Design the outer shell of the carrying handle for a window cleaning robot, 50,000 a year, used with wet hands; someone may pull the robot off the glass by it with 150 N, straight away from the deck. Measured from the middle of the flat deck on which its two ends stand, 1.5 mm above the finger trough between them, four 2.9 mm thread-forming screws come up at 11.5 mm to either side and 64 mm to either end, through a 2 mm liner foot; the liner also lines a finger arch 108 mm long at the deck and 84 mm long at its top, 18.5 mm up, and passes the pull on through two lengthwise ribs, 14.4 mm to either side, whose tops are 24.4 mm up. A 17 mm light ring comes through the top 22 mm from the middle toward one end, with the upper face of its 21 mm flange 28.3 mm above the deck, and nothing may rise more than 30.5 mm above the deck.

The pull arrives on the liner's two ribs and must reach four screws near the ends, so the shell works as a beam. I mould it in PC-ABS as a channel open toward the deck, 152 x 38 mm with 2.2 mm walls. With 128 mm between screws and hinged ends, 150 N gives 4,800 N mm in the middle. The channel there is 12 mm deep, and its stress is about 30 to 35 MPa.

Three cross ribs end 0.1 mm above the liner's ribs and take the pull from them. Screw bosses hang from the roof and stop 2 mm above the deck, where the liner's foot lies. Each has a 2.35 mm pilot hole.

The roof's inner face seats the ring's flange, and a 17.2 mm hole lets the ring through. The sides lean 3 degrees, so the shell leaves the mould, and a 6 mm radius rounds the upper edges for the hand. The finger arch is cut through both side walls. Square edges would bite just where wet fingers pull with up to 150 N, so they have a 1 mm radius on the outside. That leaves about 1.15 mm of the wall flat beside the liner, and adds about 1 MPa to the stress in the middle, which stays within the range above. The arch widens toward the deck, so the mould's core forms this radius without a slide.

The part in build123d (millimetres):

```python
"""Handle: x across it, y along it, z away from the glass; the deck from which the heights are measured lies at z = 53.5."""

import functools
import math
from build123d import *

RIB = 1.5
DRAFT = 1.0
RIB_DRAFT = 0.6
BOSS_D = 6.2
PILOT = 2.35
HEIGHT = 84
DECK_Z = 53.5
HANDLE_L, HANDLE_W, HANDLE_WALL, HANDLE_DRAFT, HANDLE_EDGE_R = 152, 38, 2.2, 3, 6
HANDLE_HEEL_Z, HANDLE_FLAT_Y, HANDLE_SHOULDER_R = 63, 52, 24
GRIP_Z, GRIP_FOOT_Y, GRIP_FLAT_Y, GRIP_R, LINER_T = 72, 54, 42, 10, 2
GRIP_EDGE_R = 1  # on the arch's outside edges, where wet fingers pull
HANDLE_RIBS = (-30, -12, 35)
HANDLE_RIB_Z = 78
HANDLE_SCREWS = [(x, y) for x in (-11.5, 11.5) for y in (-64, 64)]
BUTTON_Y = 22
RING_D = 17


def lean(height, degrees):
    """How far a drafted wall moves in over that height."""
    return height * math.tan(math.radians(degrees))


def rectangle(length, width, radius=0, at=(0, 0)):
    with BuildSketch() as sketch:
        with Locations(at):
            RectangleRounded(length, width, radius) if radius else Rectangle(length, width)
    return sketch.sketch


def circles(diameter, spots=((0, 0),)):
    with BuildSketch() as sketch:
        with Locations(*spots):
            Circle(diameter / 2)
    return sketch.sketch


def profile(points):
    """A closed outline through (x, y) or (x, y, corner radius)."""
    with BuildSketch() as sketch:
        with BuildLine():
            Polyline(*[p[:2] for p in points], close=True)
        make_face()
        for x, y, radius in [p for p in points if len(p) == 3]:
            fillet(sketch.vertices().sort_by_distance((x, y, 0))[0], radius)
    return sketch.sketch


def drafted(sketch, z0, z1, draft=DRAFT, mode=Mode.ADD):
    """Extrudes a plan sketch from z0 to z1, narrowing on the way."""
    faces = [face if face.normal_at().Z > 0 else -face for face in sketch.faces()]
    body = extrude(faces, amount=abs(z1 - z0), taper=draft, mode=Mode.PRIVATE)
    body = Pos(0, 0, z0) * (body if z1 > z0 else body.mirror(Plane.XY))
    if mode != Mode.PRIVATE:
        add(body, mode=mode)
    return body


def straight(sketch, z0, z1, mode=Mode.ADD):
    return extrude(Pos(0, 0, z0) * sketch, amount=z1 - z0, dir=(0, 0, 1), mode=mode)


def holes(spots, diameter, z0, z1):
    straight(circles(diameter, spots), z0, z1, Mode.SUBTRACT)


def turned(points, mode=Mode.ADD):
    """Revolves an outline of (radius, z) about Z."""
    return revolve(Plane.XZ * profile(points), Axis.Z, mode=mode)


def pilots(spots, diameter, mouth, floor):
    """Cored blind holes with a lead-in at the mouth, and draft."""
    r, way = diameter / 2, math.copysign(1, floor - mouth)
    pin = turned([(0, mouth), (r + 0.35, mouth), (r, mouth + 0.4 * way), (r - lean(abs(floor - mouth), RIB_DRAFT), floor), (0, floor)], Mode.PRIVATE)
    add([Pos(x, y) * pin for x, y in spots], mode=Mode.SUBTRACT)


def across(points, half, mode=Mode.ADD):
    """Extrudes an outline of (y, z) to both sides along X."""
    return extrude(Plane.YZ.offset(-half) * profile(points), amount=2 * half, dir=(1, 0, 0), mode=mode)


def mirrored(half):
    """A whole outline from the points of its right half."""
    return half + [(-p[0], *p[1:]) for p in reversed(half)]


def rib(a, b, z0, z1):
    """A rib from a to b, RIB thick at its free edge."""
    root = RIB + 2 * lean(abs(z1 - z0), RIB_DRAFT)
    place = Pos((a[0] + b[0]) / 2, (a[1] + b[1]) / 2) * Rot(0, 0, math.degrees(math.atan2(b[1] - a[1], b[0] - a[0])))
    return drafted(place * rectangle(math.dist(a, b), root), z0, z1, RIB_DRAFT, Mode.PRIVATE)


@functools.cache
def handle_skin(inset=0):
    end = HANDLE_L / 2 + 2
    slope = math.atan2(HEIGHT - HANDLE_HEEL_Z, end - HANDLE_FLAT_Y)
    side = mirrored([(HANDLE_FLAT_Y - inset * math.tan(slope / 2), HEIGHT - inset, HANDLE_SHOULDER_R - inset), (end, HANDLE_HEEL_Z - inset / math.cos(slope)), (end, DECK_Z - 1)])
    with BuildPart() as skin:
        drafted(rectangle(HANDLE_W - 2 * inset, HANDLE_L - 2 * inset, 10 - inset), DECK_Z, HEIGHT + 1, HANDLE_DRAFT)
        across(side, HANDLE_W, Mode.INTERSECT)
        walls = [face for face in skin.faces() if abs(face.normal_at().Z) < 0.1]
        fillet([edge for face in walls for edge in face.edges() if edge.bounding_box().min.Z > DECK_Z + 1], HANDLE_EDGE_R - inset)
    return skin.part


def grip_arch(more=0):
    """Outline of the opening for the fingers, grown by more."""
    slope = math.atan2(GRIP_Z - DECK_Z, GRIP_FOOT_Y - GRIP_FLAT_Y)
    return mirrored([(GRIP_FLAT_Y + more * math.tan(slope / 2), GRIP_Z + more, GRIP_R + more), (GRIP_FOOT_Y + more / math.sin(slope), DECK_Z)])


@functools.cache
def make_handle():
    with BuildPart() as fittings:
        drafted(circles(BOSS_D + 0.6, HANDLE_SCREWS), HEIGHT, DECK_Z + LINER_T, RIB_DRAFT)
        pilots(HANDLE_SCREWS, PILOT, DECK_Z + LINER_T, DECK_Z + 16.5)
        add([rib((-HANDLE_W / 2, y), (HANDLE_W / 2, y), HEIGHT, HANDLE_RIB_Z) for y in HANDLE_RIBS])
        add(handle_skin(HANDLE_WALL / 2), mode=Mode.INTERSECT)
    with BuildPart() as handle:
        add(handle_skin())
        add(handle_skin(HANDLE_WALL), mode=Mode.SUBTRACT)
        add(fittings.part)
        across(grip_arch(), HANDLE_W, Mode.SUBTRACT)
        # Round the arch's edges in the outer faces of both side walls
        sides = handle.faces().sort_by(Axis.X)
        fillet([edge for face in (sides[0], sides[-1]) for edge in face.edges() if abs(edge.center().Y) < GRIP_FOOT_Y and edge.center().Z < GRIP_Z + 1], GRIP_EDGE_R)
        holes([(0, BUTTON_Y)], RING_D + 0.2, HEIGHT - HANDLE_WALL - 1, HEIGHT)
    return handle.part


result = make_handle()
```
